This is the rear half of the right lower hull wall on a tracked vehicle that swims. Ten are needed a year.

Datum: front lower corner, y aft, z up. The wall butts against the front half at y = 0 and meets the floor along z = 0 as far as y = 2,400. The stern plates follow from there to (2,650, 210) and then straight up. A shelf runs outward from the top edge at z = 652; its lower corner meets the wall's outer corner there, and the weld fills the groove between them.

Welded through it are three bearing housings of 128 mm diameter: two for wheel arms at (334.7, 67.7) and (1,074.7, 67.7), and one for the track idler at (2,062, 290). A 25 mm damper stud sits at (1,134.7, 550).

A wheel pushes up with as much as 31 kN; ribs and a doubler, designed separately, take the housings' bending moments. A towing eye 180 mm high is lapped on at the stern, and may pull with 120 kN.

Every neighbour is welded on, so one flat, laser-cut plate of S355 does the job without a fold. Its outline follows the floor, stern and shelf lines.

The thickness is 8 mm. A wheel's 31 kN presses on the housing hole with 31,000 / (128 × 8) = 30 MPa. The towing eye's 120 kN, spread over no more than its own 180 mm height, gives 83 MPa. Both are low for S355.

The housing holes are cut to 128.2 mm and the stud hole to 25.2 mm. That 0.2 mm lets the turned pieces slide in and still locates them for welding.

The arm holes come within 3.6 mm of the lower edge. This thin strip carries nothing by itself; the housing and floor welds join there, and the welder must fill it soundly because it lies under water.

CAD program (build123d, mm):

```python
"""Right rear side. Here x runs aft and y up, and the brief's datum, the front lower corner, is at (450, 410)."""

from math import acos, cos, radians, sin, tan
from build123d import *

PLATE = 8
FLOOR_Z = 410
SHELF_Z = 1070
TUB_X = 1000
STERN_Y, STERN_FOOT_Y, STERN_KNEE_Z = 3100, 2850, 620
SIDE_SEAM_Y = 450
KNUCKLE_R = 20
GROUSER = 30
WHEEL_D = 670
WHEEL_Z = WHEEL_D / 2 + KNUCKLE_R + GROUSER
STATIONS, STATION_PITCH = 6, 740
STAGGER = 40  # left wheels stand back and right wheels forward, so that the torsion bars pass each other
ARM_L = 300
ARM_DROOP = 18
HOUSING_D = 128
PIVOT_Z = WHEEL_Z + ARM_L * sin(radians(ARM_DROOP))
DAMPER_TOP = (60, 960)
DAMPER_PIN = 25
IDLER_Y = 2512
IDLER_Z = 600
CRANK_THROW = 100
X, Y, Z = Vector(1, 0, 0), Vector(0, 1, 0), Vector(0, 0, 1)
CUT = Mode.SUBTRACT


def rounded_path(points, closed=False):
    """Lines through (point, radius) corners, with an arc at each corner that has a radius."""
    corners = []
    for k, (p, radius) in enumerate(points):
        if not radius:
            corners.append((p,))
            continue
        back, on = (points[k - 1][0] - p).normalized(), (points[(k + 1) % len(points)][0] - p).normalized()
        half = acos(back.dot(on)) / 2
        corners.append((p + back * (radius / tan(half)), p + (back + on).normalized() * (radius / sin(half) - radius), p + on * (radius / tan(half))))
    edges = []
    for k, corner in enumerate(corners):
        if len(corner) == 3:
            edges.append(Edge.make_three_point_arc(*corner))
        if closed or k + 1 < len(corners):
            edges.append(Edge.make_line(corner[-1], corners[(k + 1) % len(corners)][0]))
    return Wire(edges)


def outline(*points, on=Plane.XY):
    """A face from corners (x, y) or (x, y, corner radius)."""
    area = sum(a[0] * b[1] - a[1] * b[0] for a, b in zip(points, points[1:] + points[:1]))
    corners = [(on.from_local_coords(p[:2]), p[2] if len(p) > 2 else 0) for p in points[::1 if area > 0 else -1]]
    return Face(rounded_path(corners, closed=True))


def circles(diameter, points):
    """Round holes in the sketch at hand."""
    with Locations(*points):
        Circle(diameter / 2, mode=CUT)


def sloping(y0, z0, y1, z1):
    """A plane across the vehicle, facing forward and up or down, or aft and down."""
    return Plane((0, y0, z0), X, X.cross(Vector(0, y1 - y0, z1 - z0)))


def at_y(y):
    return Plane((0, y, 0), X, -Y)


def meet(*planes):
    (a, b, c), (p, q, r) = [pl.z_dir for pl in planes], [pl.z_dir.dot(pl.origin) for pl in planes]
    return (b.cross(c) * p + c.cross(a) * q + a.cross(b) * r) / a.dot(b.cross(c))


FLOOR = Plane((0, 0, FLOOR_Z), X, -Z)
SHELF = Plane((0, 0, SHELF_Z), X, -Z)
SIDE = Plane((TUB_X, 0, 0), Y, X)
STERN = Plane((0, STERN_Y, 0), -X, Y)
LOWER_STERN = sloping(STERN_Y, STERN_KNEE_Z, STERN_FOOT_Y, FLOOR_Z)


def bounded(plane, *edges):
    """The plate that lies in a plane between its neighbours, in the plane's own coordinates."""
    corners = [plane.to_local_coords(meet(plane, a, b)) for a, b in zip(edges, edges[1:] + edges[:1])]
    return outline(*[(c.X, c.Y) for c in corners])


def wheel_ys(side):
    return [STATION_PITCH * (k - (STATIONS - 1) / 2) + side * STAGGER for k in range(STATIONS)]


def pivot_ys(side):
    return [y - ARM_L * cos(radians(ARM_DROOP)) for y in wheel_ys(side)]


def damper_tops(side):
    return [(pivot_ys(side)[k] + DAMPER_TOP[0], DAMPER_TOP[1]) for k in (0, STATIONS - 1)]


side = -1

with BuildPart() as part:
    with BuildSketch():
        add(bounded(SIDE, FLOOR, LOWER_STERN, STERN, SHELF.offset(PLATE), at_y(SIDE_SEAM_Y)))
        circles(HOUSING_D + 0.2, [(y, PIVOT_Z) for y in pivot_ys(side) if y > SIDE_SEAM_Y] + [(IDLER_Y, IDLER_Z + CRANK_THROW)])
        circles(DAMPER_PIN + 0.2, damper_tops(side)[1:])
    extrude(amount=PLATE)

result = part.part
```
